A rover for an indoor Mars yard needs a tyre that grips dry stone and bites into sand. It sits on a plastic drum 100 mm wide, whose crowned surface has a radius of 96 mm at mid-width and 93 mm at the edges. Eight grooves, 8 mm wide and up to 1.2 mm deep, run across the drum.

One tyre may carry 250 N while the hub drives it with 12 N m, and it may slide sideways at the same time. The finished wheel should be close to 103 mm in radius. A leg curls round the inner edge, which leaves 70 mm to each side of mid-width and nothing allowed inside 85 mm radius beyond the drum. We need six a year, and the drums can be handed over before the tyres are made.

The tyre has to pass 12 N m to a smooth plastic drum, about 125 N at its surface, and must not walk off sideways. I mould cold-curing urethane rubber of about 70 Shore A straight onto the primed drum. It fills the eight grooves as keys, and at each edge a lip reaches down to 90 mm radius, 3 mm below the drum's edge, so the tyre is also trapped sideways.

The base is 3 mm thick over the drum. The tyre is 132 mm wide and crowned by 5 mm, so on hard floor it stands on its middle and in sand it sinks until the full width carries.

Twenty chevrons, 4 mm high, give bite in both directions of travel. At mid-width they are about 6.9 mm wide at the root and 2.4 mm at the crest. Their flanks slope 28°, which helps the four mould segments draw off.

CAD program (CadQuery, mm):

```python
"""Tread."""

import math
import cadquery as cq

WHEEL_R, WHEEL_W = 103, 132
CHEVRONS, CHEVRON_H, CHEVRON_W, CHEVRON_SWEEP = 20, 4, 4.5, 36
CHEVRON_DRAFT = 28  # the flanks slope, so that a mould of four segments lets go
CROWN, TREAD_WALL, LIP_R = 5, 3, 90
RIM_R = WHEEL_R - CHEVRON_H - TREAD_WALL
RIM_W = 100
RIM_KEY = (1.2, 8)
SPOKES = 8


def barrel(radius):
    """The crowned wheel, radius at its middle."""
    return (
        cq.Workplane("XZ")
        .moveTo(radius - CROWN, -WHEEL_W / 2)
        .threePointArc((radius, 0), (radius - CROWN, WHEEL_W / 2))
        .lineTo(0, WHEEL_W / 2)
        .lineTo(0, -WHEEL_W / 2)
        .close()
        .revolve(360, (0, 0, 0), (0, 1, 0))
    )


def drum():
    """The rim's crowned outside, with the grooves that key the tread to it"""
    grooves = (
        cq.Workplane("XY")
        .polarArray(RIM_R, 0, 360, SPOKES)
        .rect(2 * RIM_KEY[0], RIM_KEY[1])
        .extrude(RIM_W / 2, both=True)
    )
    return barrel(RIM_R).intersect(cq.Workplane("XY").cylinder(RIM_W, WHEEL_R)).cut(grooves)


def tread_form():
    """The crowned barrel with its chevrons, solid."""
    sections = []
    for out in (0, 0.5, 1):
        radius, along, high = WHEEL_R - CHEVRON_H / 2 - CROWN * out ** 2, CHEVRON_SWEEP * (0.5 - out), CHEVRON_H + 2
        x, z = math.sqrt(radius ** 2 - along ** 2), out * WHEEL_W / 2
        slope = high * math.tan(math.radians(CHEVRON_DRAFT))
        root, tip = (CHEVRON_W + slope) / 2, (CHEVRON_W - slope) / 2
        sections.append(
            cq.Wire.makePolygon(
                [
                    cq.Vector(x - high / 2, along + root, z),
                    cq.Vector(x - high / 2, along - root, z),
                    cq.Vector(x + high / 2, along - tip, z),
                    cq.Vector(x + high / 2, along + tip, z),
                ],
                close=True,
            )
        )
    chevron = cq.Workplane(obj=cq.Solid.makeLoft(sections)).mirror("XY", union=True)

    chevrons = cq.Compound.makeCompound(
        [
            chevron.val().rotate(cq.Vector(0, 0, 0), cq.Vector(0, 0, 1), (i + 0.5) * 360 / CHEVRONS)
            for i in range(CHEVRONS)
        ]
    )
    ribs = barrel(WHEEL_R).intersect(cq.Workplane(obj=chevrons))
    return barrel(WHEEL_R - CHEVRON_H).union(ribs)


tread = (
    tread_form()
    .cut(cq.Workplane("XY").cylinder(2 * WHEEL_W, LIP_R))
    .cut(drum())
)

result = tread
```
